In a cleanroom robot's folding arm this link joins elbow and wrist, 204 mm apart, and encloses the belt between them. Heights count from its underside: at the elbow it sits on a hub with a 29 mm pilot, six M3 threads and a 3 mm pin on a 40 mm circle; at the wrist it carries a post with a 40 mm foot and four M3 threads on a 32 mm circle, round which turn a 50 mm flange and, from 32.5 to 36 mm, a 53 mm rim; the belt runs between 11 and 28 mm, over two 25 mm idlers whose M4 screws enter at 13.5 mm, 44 mm from the elbow and 62 mm from the wrist, 12 mm to opposite sides; and an air fitting rests at 30.5 mm, with an M2.5 screw 19 mm beyond the elbow. Two 16 x 8 mm tie mounts for the wires sit at 8 mm; their M3 screws enter 42 and 68 mm from the elbow, 16 mm to the side on which the idler nearer the wrist lies. The hand passes at 40 mm and the lower arm 2 mm beneath; weight bends the link with 4 N m at the wrist and 8 N m at the elbow, or twists it with 4 N m when the arm is folded and the hand points across it, the belt pulls up to 750 N, and 200 are needed yearly.

The link must be a stiff, wipeable box that opens for belt work. I mill it from aluminium 6061-T6 as a tray 35 mm high, which leaves 5 mm under the hand for a lid and a gap. Polishing and plating give a surface that can be wiped.

The 53 mm rim sets the width: 26.5 mm radius, 0.5 mm of air and a 4 mm wall make 31 mm, so the link is 62 mm wide throughout. The floor is also 4 mm.

As an open tray it bends by 6,000 × 204/(69,000 × 58,000) = 0.0003 rad between the joints, without help from the lid. Against twist it needs the lid: with its ends free to warp, the open tray would turn by up to 4,000 × 204/(26,000 × 2,600) = 0.012 rad, so the arm must carry no mask until the lid is screwed down. The lid is in two pieces, parted 43 mm from the wrist, and the shorter one, held by two screws abreast, adds little; how far all five screws close the box is still to be measured at the hand. The belt adds 750/496 = 1.5 MPa of compression and, pulling about 9 mm above the section's centre, up to 3 MPa of bending.

Bosses for the idlers, tie mounts and five lid screws grow out of the floor and walls, and a ledge at the elbow end carries the air fitting. A 1 mm recess centres the wrist post, and its screws are countersunk from below so that nothing projects towards the lower arm.

The part in CadQuery (millimetres):

```python
"""Upper link."""

import math
import cadquery as cq

PEG_PRESS = 0.02
PIN_PLAY = 0.02  # a dowel's slip fit
LINK, LINK_WALL, LINK_GAP = 204, 4, 2
LOWER_Z = 685
LOWER_H = 37
LOWER_LID = 4
UPPER_R, UPPER_H = 31, 35
UPPER_Z = LOWER_Z + LOWER_H + LOWER_LID + LINK_GAP
EDGE = 0.5
UPPER_FLOOR = 4
LID_INSET = 4.5
LID_BOSS_R = 3.5
ARM_TEETH_W = 17
UPPER_BELT_Z = 739
UPPER_IDLERS, ECCENTRIC, IDLER_BOSS = [(-162, 12), (-64, -12)], 2, 13.6
IDLER_RING, ECCENTRIC_Z = (13, 1), (-0.8, 15.5)  # a ring on the eccentric's end lifts the idler off its boss
IDLER_RISE = (ARM_TEETH_W - 10) / 2
POST_SEAT = 1
ELBOW_HUB_CIRCLE = 40
JOINT_PILOT = 29
WRIST_FOOT_D = 40
WRIST_CIRCLE = 32
MOUNT_L = 16
MOUNT_W = 8
MOUNT_FOOT = 2
UPPER_MOUNTS, MOUNT_BOSS_H = [(-162, -16), (-136, -16)], 8
SWIVEL_Z = 758.5
SWIVEL_H = 5
SWIVEL_TAIL = 19
UPPER_LID = 3
SIDES = (-1, 1)
PITCH = {2: 0.4, 2.5: 0.45, 3: 0.5, 4: 0.7, 5: 0.8, 8: 1.25}
CLEAR = {2: 2.4, 2.5: 2.9, 3: 3.4, 4: 4.5, 5: 5.5, 8: 9}

# Lid screws just inside the link's outline: pairs along its sides, and one at the elbow end
SIDE_SPOTS = [(-x, s * (UPPER_R - LID_INSET)) for x in (24, 108) for s in SIDES]
END_SPOT = (LID_INSET - LINK - UPPER_R, 0)
UPPER_LID_SPOTS = [*SIDE_SPOTS, END_SPOT]

SWIVEL_SEAT = SWIVEL_Z - UPPER_Z
IDLER_SEAT = UPPER_BELT_Z + IDLER_RISE - IDLER_RING[1] - UPPER_Z


def link_outline(r, z=0):
    return cq.Workplane("XY", origin=(-LINK / 2, 0, z)).slot2D(LINK + 2 * r, 2 * r)


def link_pocket(floor, ledge=0):
    """The room in a link, less the bosses of its lid screws, and less a ledge from the elbow end to the screw at x = ledge."""
    pocket = link_outline(UPPER_R - LINK_WALL, floor).extrude(UPPER_H)
    for x, y in SIDE_SPOTS if ledge else UPPER_LID_SPOTS:
        outward = (0, y, 0) if y else (-1, 0, 0)
        plane = cq.Plane(origin=(x, y, floor), xDir=outward, normal=(0, 0, 1))
        pocket = pocket.cut(cq.Workplane(plane).circle(LID_BOSS_R).extrude(UPPER_H))
    if ledge:
        pocket = pocket.cut(
            cq.Workplane("XY", origin=((ledge - 2 * LINK) / 2, 0, floor))
            .slot2D(ledge + 2 * LINK + 2 * LID_BOSS_R, 2 * LID_BOSS_R)
            .extrude(UPPER_H)
        )

    def at_boss(edge):
        c = edge.Center()
        return any(math.dist((c.x, c.y), p) < LID_BOSS_R + 0.1 for p in UPPER_LID_SPOTS)

    return pocket.edges("|Z").filter(at_boss).fillet(4.5)


def tap(body, points, z, d, length, grip):
    """Blind tapped holes down from z, with two pitches of thread and two of core hole past the tip."""
    pitch = PITCH[d]
    depth = length - grip
    thread = cq.Workplane("XY", origin=(0, 0, z)).pushPoints(points).circle(d / 2).extrude(-(depth + 2 * pitch))
    core = cq.Workplane("XY", origin=(0, 0, z)).pushPoints(points).circle((d - pitch) / 2).extrude(-(depth + 4 * pitch))
    return body.cut(thread).cut(core)


body = link_outline(UPPER_R).extrude(UPPER_H).faces("<Z").edges().chamfer(EDGE)
body = body.cut(link_pocket(SWIVEL_SEAT))
body = body.cut(link_pocket(UPPER_FLOOR, ledge=-LINK - SWIVEL_TAIL))

# Idler and tie mount bosses
body = body.union(cq.Workplane("XY").pushPoints(UPPER_IDLERS).circle(IDLER_BOSS / 2).extrude(IDLER_SEAT))
body = body.union(
    cq.Workplane("XY")
    .pushPoints([(x + (MOUNT_L - MOUNT_W) / 2, y) for x, y in UPPER_MOUNTS])
    .rect(MOUNT_L, MOUNT_W)
    .extrude(MOUNT_BOSS_H)
    .edges("|Z")
    .fillet(2)
)

# Wrist post: its seat and countersunk screws
body = body.cut(cq.Workplane("XY", origin=(0, 0, UPPER_FLOOR - POST_SEAT)).circle(WRIST_FOOT_D / 2).extrude(POST_SEAT))
body = (
    body.faces("<Z")
    .workplane(origin=(0, 0, 0))
    .polarArray(WRIST_CIRCLE / 2, 45, 360, 4)
    .cskHole(CLEAR[3], 2 * 1.12 * 3, 90)
)

# Elbow hub: pilot, screws and timing pin
body = body.faces("<Z").workplane(origin=(-LINK, 0, 0)).hole(JOINT_PILOT)
body = (
    body.faces("<Z")
    .workplane(origin=(-LINK, 0, 0))
    .polarArray(ELBOW_HUB_CIRCLE / 2, 30, 360, 6)
    .hole(CLEAR[3])
)
body = body.faces("<Z").workplane(origin=(-LINK + ELBOW_HUB_CIRCLE / 2, 0, 0)).hole(3 + PIN_PLAY)

# Tapped holes for the idlers, lid, swivel and tie mounts
body = tap(body, [(x + ECCENTRIC, y) for x, y in UPPER_IDLERS], IDLER_SEAT, 4, 25, ECCENTRIC_Z[1] + IDLER_RING[1])
body = tap(body, UPPER_LID_SPOTS, UPPER_H, 2.5, 8, UPPER_LID)
body = tap(body, [(-LINK - SWIVEL_TAIL, 0)], SWIVEL_SEAT, 2.5, 10, SWIVEL_H)
body = tap(body, UPPER_MOUNTS, MOUNT_BOSS_H, 3, 6, MOUNT_FOOT)

result = body
```
